A portable paint box needs a floor for its drawer to slide on. The two side walls stand 293 mm apart and run 237 mm forward from the rear wall's inner face. Each has a rebate along its lower inner edge, 6 mm wide and 3 mm high from the underside, and the walls' undersides rest on the table. The drawer's front closes against the walls' front ends, and its two runners, each 4 mm wide, slide within 2 mm of the walls with 18 N in all. The box lives in heated rooms and damp sheds; 20,000 are needed a year.

The floor must stay flat and keep its size while the humidity changes, which rules out a solid board of this width. Plywood 3 mm thick fills the rebates and finishes flush with the walls' undersides.

The load is small and lies close to the walls, so the sheet hardly bends. Glue in the two rebates, 5.7 x 236 mm each, carries 18 N at under 0.01 MPa.

It is a plain rectangle sawn from sheet, 304.4 x 236.4 mm. The rebates are 305 mm apart at their backs, so there is 0.3 mm a side for the saw's tolerance. Set against the rear wall, it ends 0.6 mm short of the walls' front ends. The drawer's front therefore stops on the walls and not on the plywood's edge.

The part in OpenSCAD (millimetres):

```openscad
// Bottom. The origin is in the middle of its underside; the rear wall's inner face is at y = -118.2.

$fn = 96;

LENGTH = 335;
DEPTH = 260;
FRAME_W = 30;                       // width of the frame that lies on the walls
REBATE_W = 12;                      // rebate in that frame, not in the walls
REAR_T = 8;
RIM_W = FRAME_W - REBATE_W;
SIDE_T = RIM_W + 3;                 // thickness of the side walls
PLY_T = 3;                          // bottom and drawer floor
BOTTOM_LAP = 6;
SAWN = 0.6;
FRONT_T = 15;
SIDE_L = DEPTH - REAR_T - FRONT_T;
length = LENGTH - 2 * (SIDE_T - BOTTOM_LAP) - SAWN;
width = SIDE_L - SAWN;
thickness = PLY_T;

translate([-length / 2, -width / 2, 0])
    cube([length, width, thickness]);
```
